- Sits between a robot's earthed tool flange and the metal torch mount, so that a faulty torch can't put welding voltage on the arm.
- Datum: flange face; distances run forward, angles as seen from the front.
- Flange: 62 mm pilot standing 6 mm behind the datum, eight M4 on 56 mm from 22.5°, a 4 mm pin at radius 28, 90°.
- The wrist's earthed front face: 6 mm behind the datum.
- Torch mount: fits over 90 mm, back to 1 mm behind the datum, and rests at 8 mm, outside a 70 mm circle; inside that circle its face is relieved by 3 mm. Six M4 screws on 78 mm from 10°, reaching 10 mm into the disc; a 4 mm pin at radius 39, 40°.
- An 18 mm cable passes through.
- Load: 100 N sideways, 354 mm ahead of the mount's face.
- Heat and spatter nearby; 300 a year.

The two sets of screws must never join flange and mount. The flange's screws go in from the front on the inner circle, countersunk so that the mount passes over them. The mount's screws use threads in the disc itself, on the outer circle, and touch no earthed metal: they end 4 mm short of the wrist. The threads run right through, so screws 5 mm longer would touch it and must not be fitted.

Phenolic laminate insulates, stands the heat and holds a thread. The side load gives 100 × 0.354 = 35 N m, or about 2 × 35 / (6 × 0.039) = 300 N on the worst mount screw. The worst flange screw sees 2 × 36 / (8 × 0.028) = 320 N.

The disc is turned to 90 mm and is 13 mm thick. Its back is recessed 5 mm over the pilot, which centres it and leaves 1 mm to the wrist. An 8 mm web carries the flange's screws, the full 13 mm outside the recess carries the mount's, and the 42 mm bore clears the cable. Two reamed holes take the pins that clock the torch.

The part in build123d (millimetres):

```python
"""Insulating disc. x runs forward and z up; the flange's face, the brief's datum, is at x = 100."""

import math
from collections import namedtuple
from build123d import *

FLANGE_X = 100
STOCK = 3  # left on cast faces that are machined
DRAFT = 1.5
LEAD_IN = 0.5


def front(x, y=0, z=0):
    """A plane across x that looks forward; its sketch axes are y and z."""
    return Plane((x, y, z), (0, 1, 0), (1, 0, 0))


def rear(x, y=0, z=0):
    """A plane across x that looks back; its sketch axes are y and -z."""
    return Plane((x, y, z), (0, 1, 0), (-1, 0, 0))


def polar(radius, angle):
    return radius * math.cos(math.radians(angle)), radius * math.sin(math.radians(angle))


def ring_of(pcd, count, start=0):
    return [polar(pcd / 2, start + 360 * k / count) for k in range(count)]


def oblong(u0, u1, v0, v1, r):
    """The four corner circles of a rounded rectangle."""
    return [(u1 - r, v1 - r, r), (u0 + r, v1 - r, r), (u0 + r, v0 + r, r), (u1 - r, v0 + r, r)]


def slope(height, angle=DRAFT):
    return abs(height) * math.tan(math.radians(angle))


Facing = namedtuple("Facing", "plane outline above", defaults=[STOCK])  # an open face
Pocket = namedtuple("Pocket", "plane outline above")  # a floor with walls round it
Nose = namedtuple("Nose", "plane r above")  # a round on the end of an upright blade that points along x
Seat = namedtuple("Seat", "plane steps above blind", defaults=[STOCK, False])  # a stepped bore; steps: (diameter, depth), with H7 behind those that fit
Mouth = namedtuple("Mouth", "plane d")  # the lead-in of a bore that is cut from its other end
Spigot = namedtuple("Spigot", "plane d height outer")  # a face with a pilot standing on it
BackFace = namedtuple("BackFace", "plane radius arcs d depth width")  # seats for screw heads behind a flange: a disc cutter runs along each arc
Flats = namedtuple("Flats", "plane width d depth")  # two spanner flats on a collar of diameter d
Holes = namedtuple("Holes", "plane spots d depth kind head above run", defaults=["drilled", None, 0, 0])
PITCH = {3: 0.5, 4: 0.7, 5: 0.8, 6: 1, 8: 1.25, 10: 1.5, 12: 1.75, 14: 2, 36: 1.5}
CLEAR = {3: 3.4, 4: 4.5, 5: 5.5, 6: 6.6, 8: 9, 10: 11, 12: 13.5}


def tapped(plane, spots, m, depth, above=0, run=0):
    return Holes(plane, spots, m, depth, "tapped", None, above, run)


def passing(holes, plane, depth, head=None, above=0):
    """The clearance holes, from another plane, for the screws of those tapped holes."""
    return Holes(plane, seen_from(holes, plane), CLEAR[holes.d], depth, "drilled", head, above)


def seen_from(holes, plane):
    spots = [plane.to_local_coords(holes.plane.from_local_coords(s)) for s in holes.spots]
    return [(p.X, p.Y) for p in spots]


RUNNING = 0.1
FLANGE_PILOT = 62
FLANGE_PCD = 56
DISC_D, DISC_X = 90, (95, 108)
FLANGE_TAPS = tapped(front(FLANGE_X), ring_of(FLANGE_PCD, 8, 22.5), 4, 8)
FLANGE_PIN = Holes(front(FLANGE_X), [(0, FLANGE_PCD / 2)], 4, 6, "reamed")
DISC_TAPS = tapped(front(DISC_X[1]), ring_of(78, 6, 10), 4, DISC_X[1] - DISC_X[0] + 1)
MOUNT_PIN = Holes(rear(DISC_X[1]), [polar(39, -40)], FLANGE_PIN.d, 6, "pointed")  # the dowel that clocks the mount on the disc
DISC_CUTS = [passing(FLANGE_TAPS, front(DISC_X[1]), DISC_X[1] - FLANGE_X + 1, 9), DISC_TAPS, Holes(front(DISC_X[1]), FLANGE_PIN.spots, FLANGE_PIN.d, DISC_X[1] - FLANGE_X + 1, "reamed"),
             Holes(front(DISC_X[1]), seen_from(MOUNT_PIN, front(DISC_X[1])), FLANGE_PIN.d, DISC_X[1] - DISC_X[0] + 1, "reamed")]
Round = namedtuple("Round", "plane outside inside")
C = LEAD_IN
DISC = Round(front(0), [(DISC_D - RUNNING, DISC_X[0]), (DISC_D - RUNNING, DISC_X[1] - C), (DISC_D - 2 * C, DISC_X[1])],
             [(FLANGE_PILOT + 2 * C, DISC_X[0]), (FLANGE_PILOT + RUNNING, DISC_X[0] + C), (FLANGE_PILOT + RUNNING, FLANGE_X), (42, FLANGE_X), (42, DISC_X[1])])


def tangents(circles):
    """A band laid anticlockwise round circles (u, v, r), with r < 0 for a hollow: for each, where it runs on, its middle, and where it runs off."""
    normals = []
    for (u, v, r), (u2, v2, r2) in zip(circles, circles[1:] + circles[:1]):
        normals.append(math.atan2(v2 - v, u2 - u) - math.acos((r - r2) / math.hypot(u2 - u, v2 - v)))
    arcs = []
    for (u, v, r), on, off in zip(circles, normals[-1:] + normals[:-1], normals):
        sweep = (off - on) % math.tau if r >= 0 else -((on - off) % math.tau)
        arcs.append([(u + r * math.cos(a), v + r * math.sin(a)) for a in (on, on + sweep / 2, off)])
    return arcs


def band(circles, plane=Plane.XY):
    """The closed outline of lines and arcs round those circles."""
    arcs = [[plane.from_local_coords(p) for p in arc] for arc in tangents(circles)]
    edges = []
    for (_, _, r), arc, following in zip(circles, arcs, arcs[1:] + arcs[:1]):
        if r:
            edges.append(Edge.make_three_point_arc(*arc))
        edges.append(Edge.make_line(arc[2], following[0]))
    return Wire(edges)


def prism(circles, plane, z0, z1):
    return Solid.extrude(Face(band(circles, plane.offset(z0))), plane.z_dir * (z1 - z0))


def turned(profile, plane=Plane.XY, angle=360):
    """The solid of a closed half section (diameter, z), or (diameter, z, corner radius), about the plane's normal."""
    spots = [plane.from_local_coords((p[0] / 2, 0, p[1])) for p in profile]
    section = Face(Wire.make_polygon(spots))
    for p, spot in zip(profile, spots):
        if len(p) > 2:
            section = section.fillet_2d(p[2], [min(section.vertices(), key=lambda v: (Vector(v) - spot).length)])
    return Solid.revolve(section, angle, Axis(plane.origin, plane.z_dir))


def cut(*solids):
    add(list(solids), mode=Mode.SUBTRACT)


def bore_of(seat, less=0):
    """The room of a stepped bore, with lead-ins on its fits; with less, the smaller, drafted room that is cast."""
    profile, z = [(0, seat.above + 1)], seat.above + 1
    for k, (d, depth, *fit) in enumerate(seat.steps):
        mouth = z if k else 0
        if less:
            floor = less - depth if k < len(seat.steps) - 1 or seat.blind else -depth - 1
            profile += [(d - 2 * less, z), (d - 2 * less - 2 * slope(z - floor), floor)]
        else:
            floor = -depth
            profile += [(d + 2 * LEAD_IN, z), *[(d + 2 * LEAD_IN, mouth)] * (not k), (d, mouth - LEAD_IN), (d, floor)] if fit else [(d, z), (d, floor)]
        z = floor
    return turned([*profile, (0, z)], seat.plane)


def hole_of(holes, spot):
    d, up, end = holes.d, holes.above, -holes.depth
    if isinstance(holes.head, tuple):
        mouth = [(holes.head[0], up), (holes.head[0], -holes.head[1]), (d, -holes.head[1])]
    elif holes.head:
        mouth = [(holes.head, 0), (d, (d - holes.head) / 2)]
    else:
        mouth = [(d, up)]
    core, run_out = d - PITCH.get(d, 0), min(end - 2.5 * PITCH.get(d, 0), -holes.run)
    foot = [(core, end), (core, run_out), (0, run_out - 0.3 * core * bool(holes.run))] if holes.kind == "tapped" else [(0, end - 0.3 * d * (holes.kind == "pointed"))]
    return turned([(0, up), *mouth, (d, end), *foot], Plane(holes.plane.from_local_coords(spot), holes.plane.x_dir, holes.plane.z_dir))


def arc_slot(plane, radius, a, b, width, height):
    at = lambda angle, turn: plane.from_local_coords(Vector(polar(radius, angle)) + Vector(polar(width / 2, angle + turn)))
    arcs = [[at(t, 0) for t in (a, (a + b) / 2, b)], [at(b, t) for t in (0, 90, 180)], [at(t, 180) for t in (b, (a + b) / 2, a)], [at(a, t) for t in (180, 270, 0)]]
    return Solid.extrude(Face(Wire([Edge.make_three_point_arc(*arc) for arc in arcs])), plane.z_dir * height)


def room_of(f):
    """What a machined feature takes away."""
    if isinstance(f, (Facing, Pocket)):
        return [prism(f.outline, f.plane, 0, f.above + 1)]
    if isinstance(f, Nose):
        return [prism([(0, 3 * f.r, 0), (0, 0, -f.r), (0, -3 * f.r, 0), (4 * f.r, -3 * f.r, 0), (4 * f.r, 3 * f.r, 0)], f.plane, 0, f.above + 1)]
    if isinstance(f, Seat):
        return [bore_of(f)]
    if isinstance(f, Mouth):
        return [turned([(0, 0), (f.d + 2 * LEAD_IN, 0), (f.d - 2 * LEAD_IN, -2 * LEAD_IN), (0, -2 * LEAD_IN)], f.plane)]
    if isinstance(f, Spigot):
        over = f.height + STOCK + 1
        return [turned([(0, f.height), (f.d - 2 * LEAD_IN, f.height), (f.d, f.height - LEAD_IN), (f.d, 0), (f.outer, 0), (f.outer, over), (0, over)], f.plane)]
    if isinstance(f, Flats):
        return [prism(oblong(-f.d, f.d, v, v + f.d / 2, 0), f.plane, -f.depth, 0) for v in (f.width / 2, -f.width / 2 - f.d / 2)]
    if isinstance(f, BackFace):
        return [arc_slot(f.plane.offset(-f.depth - f.width), f.radius, *arc, f.d, f.width) for arc in f.arcs]
    return [hole_of(f, s) for s in f.spots]


def machine(*features):
    """Cuts the faces and bores, then the holes, from the part that is being built."""
    for holes in (False, True):
        if rooms := [room for f in features if isinstance(f, Holes) == holes for room in room_of(f)]:
            cut(*rooms)


def blank(shape):
    """A turned piece as it leaves the lathe."""
    plane, inside = shape.plane, shape.inside or [(0, shape.outside[0][1]), (0, shape.outside[-1][1])]
    with BuildPart(mode=Mode.PRIVATE) as part:
        with BuildSketch(Plane(plane.origin, plane.x_dir, -plane.y_dir)):
            with BuildLine():
                Polyline([(d / 2, z) for d, z in shape.outside + inside[::-1]], close=True)
            make_face()
        revolve(axis=Axis(plane.origin, plane.z_dir))
    return part.part


def lathe_piece(shape, *features, less=()):
    with BuildPart() as part:
        add(blank(shape))
        if less:
            cut(*less)
        machine(*features)
    return part.part


result = lathe_piece(DISC, *DISC_CUTS)
```
